A swivel stage has a service hatch in its base plate, 58 × 108 mm. This cover closes it while the stage stands on its host.

Take the swivel axis as origin. The cover lies in a recess 3 mm deep that spans x −27.3 to 45.3 and runs from the base's front edge, y −107, back to y 56.3, with 6 mm corners at the back. M3 threads in the recess floor are at x −21 and 39, y −84 and 50. Nothing may stand out of the recess, since the base alone must bear on the host.

An arm's cable, up to Ø20, hangs straight down the axis and passes through the cover. It moves a little as the arm swings, and must not be cut. An adhesive cable mount 15 mm square sits inside at (23, 0). There is no other load. 150 a year.

Flat sheet is enough, since the cover only keeps the hatch shut. It is laser-cut from 2.5 mm 5052-H32, 72 × 163 mm, with 0.3 mm of play at the recess's sides and back. In a 3 mm recess it lies 0.5 mm behind the seating face.

The thickness also suits the screws. An M3 countersink is about 1.7 mm deep, so the heads sink flush and 0.8 mm of straight hole remains beneath them.

The cable gets a Ø28 hole, 4 mm clear all round a Ø20 bundle. Its rim is still 1.5 mm from the cable mount. The sheet is tumbled after drilling, which rounds the hole's edges where the cable may touch.

The part in CadQuery (millimetres):

```python
"""Bottom cover."""

import cadquery as cq

CLEAR = {2.5: 2.9, 3: 3.4, 4: 4.5, 5: 5.5}  # ISO 273 medium
SINK = {3: 6.72, 4: 8.96}  # ISO 10642 heads
FRONT = -107
FRONT_X1 = 45
COVER_X0, COVER_Y1, COVER_T, COVER_R = -27, 56, 2.5, 6
COVER_SCREWS = [(x, y) for x in (COVER_X0 + 6, FRONT_X1 - 6) for y in (-84, COVER_Y1 - 6)]
COVER_HOLE_D = 28  # an arm's cable drops straight through it into the host, tied to the mount beside it

result = (
    cq.Workplane("XY", origin=(COVER_X0, FRONT, 0))
    .box(FRONT_X1 - COVER_X0, COVER_Y1 - FRONT, COVER_T, centered=False)
    .edges("|Z and >Y")
    .fillet(COVER_R)
    .faces(">Z")
    .workplane(origin=(0, 0, 0))
    .hole(COVER_HOLE_D)
    .faces("<Z")
    .workplane(origin=(0, 0, 0))
    .pushPoints([(x, -y) for x, y in COVER_SCREWS])  # y runs backwards seen from below
    .cskHole(CLEAR[3], SINK[3], 90)
)
```
